Above each pole of a 2000 A circuit breaker sits a removable arc chute. Its body holds the steel plates that split the arc. Breaking 65 kA at 690 V fills it with hot gas, which may leave only upward.

Sizes count from the front screw's axis, at the level of the housing's ledge.

- Housing: M6 threads at 0 and 137 back. Recess from 9.8 ahead to 144.8 back, 109 wide. Throat below the ledge from 10 to 125 back, 102.4 wide.
- Plate stack: 95.6 long, 94.5 wide, 104 high, centred 71 back, its foot 61 below. On it lies a filter pack, 97.4 x 96.4 x 10.
- Arc guide, 36 wide and 2 thick: foot 67 below, screws 17 back and 12 to each side. Its leg rises through the mouth, 23.6 to 25.6 back.
- Arc runner, from 61 back: reaches up to 66.9 below.
- Lid: seat 53 above; front screws 15 back, 41 to each side.

12,000 a year.

Arc heat and the gas path decide this part. BMC is a glass-filled thermoset: it doesn't melt under the arc, and it moulds into walls, lips and screw holes at once.

- A narrower neck hangs in the throat, with 0.2 mm to spare at each side and 1 mm front and back. The shoulder above it lies on the ledge all round and shuts off the gap.
- The room is open at the top, so plates and filter drop in. A lip 4 mm high round the mouth carries them.
- The neck's side walls are about 3 mm thick, because the plates need nearly all the width.
- The front screw sits in a well, 12 mm above the ledge. The rear hole runs right up to the rim, so that one long screw can clamp lid and body together.
- Hollows in the thick ends save material and keep the walls more even.
- Two notches at the shoulder's foot let a screwdriver prise the chute out for inspection.

The part in CadQuery (millimetres):

```python
"""Chute body.

x runs back and z up. The front screw's axis stands at x = 153, y = 0; the housing's ledge lies at z = 345.
"""

import cadquery as cq

SIDES = (-1, 1)  # right, left
DRAFT = 0.5
CHUTE_WALL = (278, 285)
CHUTE_X, CHUTE_Y, CHUTE_Z = (144, 297), 53.4, (280, 345, 398)  # mouth, seat, rim
CHUTE_ROOM_X = (175, 273)
CHUTE_ROOM_Y = 48.5
CHUTE_NECK_Y = 51
SHELF_END_X = 163
CHUTE_SCREW_X, CHUTE_SEAT_Z = (153, 290), 357
LID_SCREW = (168, 41)
CHEEK_Z = 284
GUIDE_T, GUIDE_W, GUIDE_X, GUIDE_SEAT_Z, GUIDE_SCREWS = 2, 36, (165, 177.6), 278, ((170, -12), (170, 12))


def root(x, y, z):
    """A workplane at the first height of z, facing the second."""
    return cq.Workplane(cq.Plane(origin=(x, y, z[0]), xDir=(1, 0, 0), normal=(0, 0, z[1] - z[0])))


def block(x, y, z, draft, r=0):
    """A block between pairs of coordinates. It tapers from the first z to the second; r rounds the upright edges."""
    profile = cq.Sketch().rect(abs(x[1] - x[0]), abs(y[1] - y[0]))
    if r:
        profile = profile.vertices().fillet(r).reset()
    return root(sum(x) / 2, sum(y) / 2, z).placeSketch(profile).extrude(abs(z[1] - z[0]), taper=draft)


def rod(d, x, y, z):
    """A round, upright hole that tapers from the first z to the second."""
    return root(x, y, z).circle(d / 2).extrude(abs(z[1] - z[0]), taper=DRAFT)


def make_chute_body():
    mouth, seat, rim = CHUTE_Z
    body = (
        block(CHUTE_X, (-CHUTE_Y, CHUTE_Y), (rim, seat), DRAFT, 3)
        .union(block((SHELF_END_X + 1, CHUTE_WALL[0] - 1), (-CHUTE_NECK_Y, CHUTE_NECK_Y), (seat, mouth), DRAFT, 3))
        .cut(block(CHUTE_ROOM_X, (-CHUTE_ROOM_Y, CHUTE_ROOM_Y), (rim, CHEEK_Z), DRAFT))
        .cut(block((CHUTE_ROOM_X[0] + 1.5, CHUTE_ROOM_X[1] - 1.5), (-44, 44), (CHEEK_Z, mouth), 1))
        .cut(block((130, 167), (-7.5, 7.5), (rim, CHUTE_SEAT_Z), DRAFT, 7))  # well of the front screw
    )
    for s in SIDES:
        body = (
            body
            .cut(block((148, 163), (s * (CHUTE_Y - 1.5), s * (CHUTE_Y + 2)), (seat, seat + 3.5), 2, 1))  # notch at its foot, to prise it out
            .cut(block((148, 161), (s * 12, s * 49), (rim, seat + 5), 1, 2))
            .cut(block((277, 293), (s * 11, s * 49), (rim, seat + 5), 1, 2))
            .cut(block((167.3, 171.5), (s * 12, s * 34), (rim, rim - 20), 1, 1.5))
            .cut(rod(4, LID_SCREW[0], s * LID_SCREW[1], (rim, rim - 16)))
        )
    for x in CHUTE_SCREW_X:
        body = body.cut(rod(7.5, x, 0, (seat, rim)))
    # seat of the arc guide
    body = body.union(
        block((GUIDE_X[0], GUIDE_X[1] - 1.5 * GUIDE_T), (-GUIDE_W / 2, GUIDE_W / 2), (mouth, GUIDE_SEAT_Z), 2, 2)
    )
    for x, y in GUIDE_SCREWS:
        body = body.cut(rod(2.9, x, y, (GUIDE_SEAT_Z, GUIDE_SEAT_Z + 8.5)))
    return body


result = make_chute_body()
```
